Inside the base of a painting robot, a flat harness of fifteen cables and air tubes, 30 mm wide and 21 high, is held to the floor under a rigid clamp 16 mm wide, and this pad must press it down firmly without crushing the tubes. The clamp's roof stands 26.5 mm above the floor, is 30 mm wide inside and has 1 mm fillets in its corners. The bundle's height can fall short by 2 mm, the loop next to it is greased and tugs as the robot turns, and 200 pads are needed a year.

The gap over the harness is 26.5 − 21 = 5.5 mm, and up to 7.5 mm over a low bundle. The pad must press in both cases, and follow a top made of round cables.

Closed-cell sponge does this with a gentle, even force, and doesn't soak up grease. At 10 mm free thickness it is squeezed 45% in the normal gap and still 25% in the widest one. A 6 mm pad would hang loose over a low bundle.

In plan it is 28 × 16 mm. That is the clamp's full 16 mm, and in width it stops short of the roof's fillets, so it lies flat against the roof and can be glued there. The corners are rounded 1 mm. A laser cuts it from sheet, as a plain block with no holes.

The model, in build123d:

```python
"""Clamp pad."""

from build123d import *

BAND = (30, 21)
CLIP_W = 16
CLIP_ROUND = 1
CLIP_PAD = 10


def corners(a, b):
    return [(i * a / 2, j * b / 2) for i, j in ((1, 1), (-1, 1), (-1, -1), (1, -1))]


def outline(points):
    """A flat face through (x, y); a third number rounds that corner."""
    area = sum(a[0] * b[1] - a[1] * b[0] for a, b in zip(points, [*points[1:], points[0]]))
    with BuildSketch() as sketch:
        Polygon(*[p[:2] for p in (points if area > 0 else points[::-1])], align=None)
        for x, y, r in (p for p in points if len(p) > 2):
            fillet(sketch.vertices().sort_by_distance((x, y, 0))[0], r)
    return sketch.sketch


def rounded(w, h, r):
    return outline([(x, y, r) for x, y in corners(w, h)])


shape = rounded(BAND[0] - 2 * CLIP_ROUND, CLIP_W, CLIP_ROUND)
thickness = CLIP_PAD

with BuildPart() as sheet:
    with BuildSketch():
        add(shape)
    extrude(amount=thickness)

result = sheet.part
```
